In a robot vacuum the suction mouth floats up and down, while the dust box above it stays still. A flexible duct has to join them without leaking. Heights count from the mouth's upper rim.

- Mouth: opening 80 × 12 mm, outside 84 × 16 mm with corners of radius 5.
- Box: flat underside at 13.5 mm, with an inlet of 79.7 × 11.7 mm straight above. The user lifts the box out daily, so the duct may not be fastened to it.
- The mouth tilts as it rises: 7.4 mm at its front edge, 8.6 mm at the rear. It also moves about 2 mm forward.
- A fixed plate round the duct, at 10.5 to 13 mm, has an opening of 90.8 × 25.8 mm. It leaves 5.2 mm behind the mouth's opening and 8.6 mm ahead of it.
- Suction up to 5,000 Pa; dust, hair and grit.
- It must not hold the mouth up off the floor.
- 300,000 a year.

The duct has to shorten by up to 10 mm from its free height of 15 mm and stay soft, so it is a folded bellows of silicone. It is pressed and cured in a mould, and its folds strip off the core.

Two outward folds stand between mouth and box. Their flanks lie at 45° and are about 0.6 mm thick, so they bend easily and also give sideways as the mouth tilts. The folds' tips reach 3.55 mm beyond the mouth's opening while the bellows is free. As the mouth rises, the flanks, 4.5 mm long, lie down and push the tips out to as much as 4.8 mm. That leaves 0.4 mm to the plate behind, 0.6 mm at each side and 3.8 mm ahead, where the mouth moves by about 2 mm. For this the folds' inner creases stand 0.5 mm inside the mouth's opening. With creases 0.6 mm outside it, the tips would reach 5.9 mm and rub on the plate, which leaves 5.4 mm at each side. The price is a passage of 79 × 11 mm at the creases, 7% less than the box's inlet.

Below, a thicker skirt grips the mouth. It is 0.35 mm tighter on each side and holds by its stretch, with no clip or glue.

Above, the bellows ends in a flat lip 1.4 mm wide. It stands 15 mm high while the box lies at 13.5 mm, so the box presses it down by 1.5 mm and seals as it is set in. Lifting the box frees it.

At 5,000 Pa a lip of silicone alone would not hold. The air outside then pushes each long wall inward with 0.005 N/mm² × 80 mm × 13.5 mm = 5.4 N. About half of that falls on the lip, which the folds press on with only about 1 N all round, so it would slide into the inlet and leak. It therefore leans on a flat frame of stainless steel, 0.4 mm thick, 84 × 16 mm outside and 80 × 12 mm inside. The frame is blanked, weighs 1.2 g and is glued with silicone adhesive into a seat inside the lip. It lies just below the lip's face, so that only silicone touches the box. Even if its corners gave like hinges, its long sides would bend inward by only 5 × 2.7 N × (80 mm)³ / (384 × 190,000 N/mm² × 0.27 mm⁴) = 0.35 mm, and the lip lies over 2 mm outside the inlet's edge. It also lies further out than the middle of the folds, so the suction presses it onto the box. Whether the thin folds below it stay open at that suction must still be tried on a sample. The model below shows the bellows with the frame's seat; the frame is a piece of its own.

The part in FreeCAD (millimetres):

```python
"""Bellows. The mouth, here called throat, has its upper rim at z = 38 and its opening centred on x = 0, y = -8; the front is -y."""

import FreeCAD as App
import Part
from FreeCAD import Vector

THROAT_HALF = 40
THROAT_FRONT = -14
THROAT_BACK = -2
THROAT_R = 3
Z_THROAT = 38
FOLD_IN, FOLD_OUT, FOLD_H, FOLD_WALL, Z_FOLDS = -0.5, 2.7, 3.2, 0.85, 39.2  # pressed flat, the folds still clear the plate round them
LIP_OUT, FRAME_SEAT, FRAME_DEPTH = 3.5, 2.1, 0.6  # the lip leans on a steel frame, 0.4 thick, that is glued into this seat
BELLOWS_PRESS = 1.5  # the box closes the folds by so much while the mouth is at its lowest
Z_OVERHANG = 51.5
Z_BELLOWS = Z_OVERHANG + BELLOWS_PRESS


def bellows_rows(inside):
    """The bellows' outer side, or its inner one, as rows of (offset from the throat, height) from the bottom up.
    Its skirt is stretched over the throat, and its lip presses on the box."""
    skirt = Z_THROAT - 2
    folds = [((FOLD_OUT if k % 2 else FOLD_IN) + FOLD_WALL * (not inside), Z_FOLDS + k * FOLD_H) for k in range(5)]
    if inside:
        seat = Z_BELLOWS - FRAME_DEPTH
        return [(1.65, skirt), (1.65, Z_THROAT), (FOLD_IN, Z_THROAT), *folds, (FOLD_IN, seat), (FRAME_SEAT, seat), (FRAME_SEAT, Z_BELLOWS)]
    return [(3.1, skirt), (3.1, Z_THROAT + 0.6), (2, Z_THROAT + 0.6), *folds, (LIP_OUT, folds[-1][1]), (LIP_OUT, Z_BELLOWS)]


def wall_section(centre, outward):
    """The section of the wall, square to the throat's outline, seen from the centre of a corner's rounding."""
    rows = bellows_rows(False) + bellows_rows(True)[::-1]
    points = [centre + outward * (THROAT_R + by) + Vector(0, 0, z) for by, z in rows]
    return Part.Face(Part.makePolygon(points + points[:1]))


# the centres of the throat's rounded corners, counterclockwise
x = THROAT_HALF - THROAT_R
front = THROAT_FRONT + THROAT_R
back = THROAT_BACK - THROAT_R
centres = [Vector(x, front, 0), Vector(x, back, 0), Vector(-x, back, 0), Vector(-x, front, 0)]

up = Vector(0, 0, 1)
parts = []
for k in range(4):
    start, end = centres[k], centres[(k + 1) % 4]
    along = end - start
    outward = along.cross(up)
    outward.normalize()
    parts.append(wall_section(start, outward).extrude(along))  # straight side
    parts.append(wall_section(end, outward).revolve(end, up, 90))  # rounded corner

bellows = parts[0].multiFuse(parts[1:]).removeSplitter()

result = bellows
Part.show(result)
```
